- Keeps the case of a shaft encoder from turning, while the case follows the shaft's run-out of up to 0.04 mm and small movements along the axis.
- The encoder's own bearings should see no more than 20 N from this.
- Encoder: two feet, 6.4 mm across with M2.5 threads, at 21.2 mm radius on the x axis. They stand 0.8 mm off the case.
- Housing: two posts, 8 mm wide with M3 threads, at 29 mm radius on the y axis, about level with the feet but facing the encoder.
- The encoder's 12 mm shaft and its cone pass through the middle.
- The encoder's zero must be adjustable by a few degrees.
- Turning play would be read as a position error.
- 3,000 a year.

The tether has to be stiff in one direction and soft in the others. I cut it flat from 0.3 mm hard strip: a stiff ring with four slender links, each 1.2 mm wide behind a 27 mm slot.

Two links carry the encoder's feet and give way along x. The other two carry the ears on the posts and give way along y. Together they let the case wander with the shaft. When the case tries to turn, the links are loaded along their length and hardly yield.

I estimate 300 to 390 N/mm across the axis, so 0.04 mm of run-out puts about 15 N on the encoder's bearings, and some 3 N/mm along the axis. Both are to be tested.

The ears have slots of 8 x 3.4 mm, which allow about ±4.5° of trim. The inner corners have 1 mm radii, since the links flex at every turn. 301 is springy and doesn't rust, and a laser cuts the narrow slots without a die.

The model, in CadQuery:

```python
"""Encoder tether."""

import math
import cadquery as cq

CLEAR = {3: 3.4, 4: 4.5, 6: 6.6}
TETHER_T = 0.3
TETHER_RING = (18, 49)
TETHER_EAR_W = 14
TETHER_EAR_L = 7.5
LINK_AT, LINK_W, LINK_L, LINK_SLIT, LINK_NECK, LINK_ROOT = 20, 1.2, 27, 2.4, 5, 1  # the tether's four links
TETHER_EAR_R = 29
TETHER_SCREW_R = 21.2
TETHER_SCREW_ANGLES = (0, 180)
TETHER_HOLE = 2.7
TETHER_SLOT = 8
ENCODER_FOOT_D = 6.4
TETHER_POSTS = [(0, TETHER_EAR_R), (0, -TETHER_EAR_R)]


def polar(radius, angle):
    return radius * math.cos(math.radians(angle)), radius * math.sin(math.radians(angle))


TETHER_SCREWS = [polar(TETHER_SCREW_R, a) for a in TETHER_SCREW_ANGLES]


def tether_ear():
    """The ear on the +y side, with its neck reaching into the link."""
    inner, outer = TETHER_EAR_R - TETHER_EAR_L / 2, TETHER_EAR_R + TETHER_EAR_L / 2
    return (
        cq.Workplane("XY")
        .polyline([
            (LINK_NECK / 2, LINK_AT),
            (TETHER_EAR_W / 2, inner),
            (TETHER_EAR_W / 2, outer),
            (-TETHER_EAR_W / 2, outer),
            (-TETHER_EAR_W / 2, inner),
            (-LINK_NECK / 2, LINK_AT),
        ])
        .close()
        .extrude(TETHER_T)
        .edges("|Z and (not <Y)")
        .fillet(3)
    )


def is_link_root(edge):
    """Where an ear or a foot meets its link."""
    c = edge.Center()
    return LINK_AT - LINK_W < math.hypot(c.x, c.y) < LINK_AT + LINK_W and min(abs(c.x), abs(c.y)) < LINK_NECK


def make_tether():
    """A stiff ring between four slender links, which hold the encoder against turning and let it follow the shaft in every other way.
    Two carry the encoder's feet, and two the ears, in whose slots its zero is trimmed."""
    side = 2 * LINK_AT + LINK_W
    ear = tether_ear()
    return (
        cq.Workplane("XY")
        .circle(TETHER_RING[1] / 2)
        .extrude(TETHER_T)
        .intersect(cq.Workplane("XY").rect(side, side).extrude(TETHER_T))
        .polarArray(LINK_AT - (LINK_W + LINK_SLIT) / 2, 0, 360, 4)
        .slot2D(LINK_L, LINK_SLIT, 90)
        .cutThruAll()
        .union(ear)
        .union(ear.rotate((0, 0, 0), (0, 0, 1), 180))
        .pushPoints(TETHER_SCREWS)
        .circle(ENCODER_FOOT_D / 2)
        .extrude(TETHER_T)
        .edges("|Z")
        .filter(is_link_root)
        .fillet(LINK_ROOT)
        .pushPoints([(0, 0)])
        .circle(TETHER_RING[0] / 2)
        .cutThruAll()
        .pushPoints(TETHER_POSTS)
        .slot2D(TETHER_SLOT, CLEAR[3])
        .cutThruAll()
        .pushPoints(TETHER_SCREWS)
        .circle(TETHER_HOLE / 2)
        .cutThruAll()
    )


result = make_tether()
```
